A satellite antenna looks up through a 20 mm square window in the top deck of a small outdoor aircraft. The window needs a lid that keeps rain out and lets the signal through.

Measured from the window's centre, the antenna's face lies 1 mm below the deck's upper surface. Two small nuts stand on the deck to the left and right, and their nearest corners are 14.7 mm from the centre. The deck is flat phenolic laminate. The lid sees sun, rain and air from -10 to 40 °C, and no load beyond a careless finger. It stays on for the aircraft's life, since the receiver comes out from below. One per aircraft, 300 a year.

The lid must not conduct, so metal and carbon are out. Polycarbonate film passes the signal and takes a finger's push without cracking. It must be a UV-stabilised outdoor grade, because plain polycarbonate turns brittle after some years in the sun.

I make it 26 mm square and 0.5 mm thick. That laps the 20 mm window by 3 mm on every side, enough for a continuous bond line, and leaves 1.7 mm to the nuts. It lies wholly on top of the deck, so the antenna keeps its 1 mm of air below.

The corners are rounded to 3 mm, because a sharp corner is where a bonded film starts to lift. A flat outline without holes is cut by laser and needs no tool of its own.

The part in build123d (millimetres):

```python
"""Tail cover. Bonded over the deck's window: it keeps rain off the satellite receiver and lets its signals through."""

from build123d import *

TAIL_COVER = 26
TAIL_COVER_T = 0.5


def rectangle(x, y):
    return [(x[0], y[0]), (x[1], y[0]), (x[1], y[1]), (x[0], y[1])]


def centred(size, about=0):
    return about - size / 2, about + size / 2


def prism(outline, z0, z1, radius=0, plane=Plane.XY, mode=Mode.ADD):
    with BuildSketch(plane.offset(z0)) as section:
        Polygon(*outline, align=None)
        if radius:
            fillet(section.vertices(), radius)
    extrude(section.sketch, z1 - z0, dir=plane.z_dir, mode=mode)


def block(x, y, z, radius=0, plane=Plane.XY, mode=Mode.ADD):
    prism(rectangle(x, y), *z, radius, plane, mode)


with BuildPart() as cover:
    block(centred(TAIL_COVER), centred(TAIL_COVER), (0, TAIL_COVER_T), 3)

result = cover.part
```
